A toy robot has a chest of ABS, painted silver, and its belly needs a dark grille as decoration. It is small enough to swallow, so it must not come off in a child's hands.

Positions are (across, up) from the middle of the recess's lower edge.
- The recess in the belly is flat and 0.5 mm deep. It follows the corners (±7.4, 0), (±9, 12.7) and (±4, 13.7), with radii of 2.5, 2 and 8 mm, and is 0.1 mm larger all round.
- Two holes of 2.1 mm lie at (±4.5, 10). They go through the 1 mm of wall behind the recess.
- It should read as a grille from arm's length, and offer no edge to a fingernail.
- Indoor use; 100,000 a year.

The recess fixes the outline, so the work lies in the relief and the hold. I mould it in dark grey ABS, which needs no paint and bonds well to the bare ABS of the chest. On paint it would hold no better than the paint does, so the recess must be masked when the chest is painted.

The plate is 1.3 mm thick and stands 0.8 mm out of the belly. Its front edge is rounded by 0.4 mm, so a nail slides off. Two 2 mm pegs, 1.5 mm long, place it and keep it from shifting while the adhesive sets.

The face is sunk by 0.3 mm inside a 1.6 mm rim. Four bars and a row of seven upright ticks rise from it, each 1 mm wide at a pitch of 1.8 mm. They stand 0.45 mm above the sunk face, enough to cast a shadow. The bars lengthen upward from 10.6 to 11.8 mm, following the sides. Nothing is undercut, so a plain two-part mould makes it.

The model, in build123d:

```python
"""Belly grille.

x runs across, z up, and the front looks toward -y. The brief's zero point lies at x = 0, z = 82.5, and the belly's face at y = -25.2.
"""

import math
from build123d import *

DRAFT = 1
BORE_DRAFT = 0.7
BELLY_Y = -25.2
GRILLE, GRILLE_T, GRILLE_SINK = [(7.4, 82.5, 2.5), (9, 95.2, 2), (4, 96.2, 8)], 1.3, 0.5
GRILLE_BARS, GRILLE_TICKS, GRILLE_PITCH, GRILLE_PEGS, GRILLE_PEG_D = 4, 7, 1.8, [(-4.5, 92.5), (4.5, 92.5)], 2


def level(axis, at=0):
    """The sketch plane across an axis. Its coordinates are (y, z), (x, z) or (x, y)."""
    return {"x": Plane.YZ.offset(at), "y": Plane.XZ.offset(-at), "z": Plane.XY.offset(at)}[axis]


def lean(depth, slope=BORE_DRAFT):
    """How far a drafted wall leans over its depth."""
    return abs(depth) * math.tan(math.radians(slope))


def both(half):
    """A whole outline from its half."""
    return [*half, *((-u, *rest) for u, *rest in reversed(half))]


def outline(corners, inset=0):
    """A sketch through corners (u, v) or (u, v, radius), moved inward by inset."""
    points = [Vector(*corner[:2]) for corner in corners]
    way = math.copysign(1, sum(p.cross(q).Z for p, q in zip(points, points[1:] + points[:1])))
    moved, radii = [], []
    for before, here, after, corner in zip(points[-1:] + points, points, points[1:] + points[:1], corners):
        a, b = (Vector(0, 0, way).cross(side.normalized()) for side in (here - before, after - here))
        moved.append(here + (a + b) * (inset / (1 + a.dot(b))))
        radius = corner[2] if len(corner) > 2 else 0
        radii.append(radius and max(radius - inset * math.copysign(1, a.cross(b).Z * way), 0.5))
    with BuildSketch() as sketch:
        with BuildLine():
            FilletPolyline(*(moved if way > 0 else moved[::-1]), radius=radii if way > 0 else radii[::-1], close=True)
        make_face()
    return sketch.sketch


def slot(centre, length, width, angle=0):
    with BuildSketch() as sketch:
        with Locations(centre):
            SlotOverall(length, width, rotation=angle)
    return sketch.sketch


def pad(axis, shape, start, end, inset=0, edge=0, slope=DRAFT):
    """Corners or a sketch, raised along an axis from start to end with draft and a rounded top edge. With inset: the room inside it."""
    with BuildPart() as part:
        extrude(outline(shape, inset) if isinstance(shape, list) else shape, amount=abs(end - start) - inset, dir=(0, 0, 1))
        if slope:
            draft(part.faces().sort_by(Axis.Z)[1:-1], Plane.XY, slope)
        if edge - inset > 0.25:
            fillet(part.faces().sort_by(Axis.Z)[-1].edges(), edge - inset)
        if (end > start) == (axis == "y"):
            mirror(about=Plane.XY, mode=Mode.REPLACE)
    return level(axis, start) * part.part


def peg(axis, centre, diameter, start, end, inset=0, edge=0, slope=0):
    """A round pad."""
    radius, top = diameter / 2 - inset, end - math.copysign(inset, end - start)
    narrow = radius - lean(top - start, slope)
    return turned(axis, centre, [(0, start), (radius, start), (narrow, top, max(edge - inset, 0)), (0, top)])


def turned(axis, centre, corners):
    """A body of revolution from corners (radius, place along the axis)."""
    with BuildPart() as part:
        revolve(Plane.XZ * outline([(r, -h if axis == "y" else h, *rest) for r, h, *rest in corners]), Axis.Z)
    return level(axis).location * Pos(*centre) * part.part


back, face = BELLY_Y + GRILLE_SINK, BELLY_Y + GRILLE_SINK - GRILLE_T
with BuildPart() as part:
    add(pad("y", both(GRILLE), back, face, edge=0.4))
    add(pad("y", outline(both(GRILLE), 1.6), face - 1, face + 0.3, slope=0), mode=Mode.SUBTRACT)
    lowest = GRILLE[0][1] + 2.6
    bars = [slot((0, lowest + k * GRILLE_PITCH), 10.6 + 0.4 * k, 1) for k in range(GRILLE_BARS)]
    ticks = [slot(((k - GRILLE_TICKS // 2) * GRILLE_PITCH, lowest + GRILLE_BARS * GRILLE_PITCH + 0.3), 2.4, 1, 90) for k in range(GRILLE_TICKS)]
    add([pad("y", bar, face + 0.5, face - 0.15, edge=0.3, slope=0) for bar in (*bars, *ticks)])
    add([peg("y", at, GRILLE_PEG_D, back, back + 1.5, edge=0.3) for at in GRILLE_PEGS])

result = part.part
```
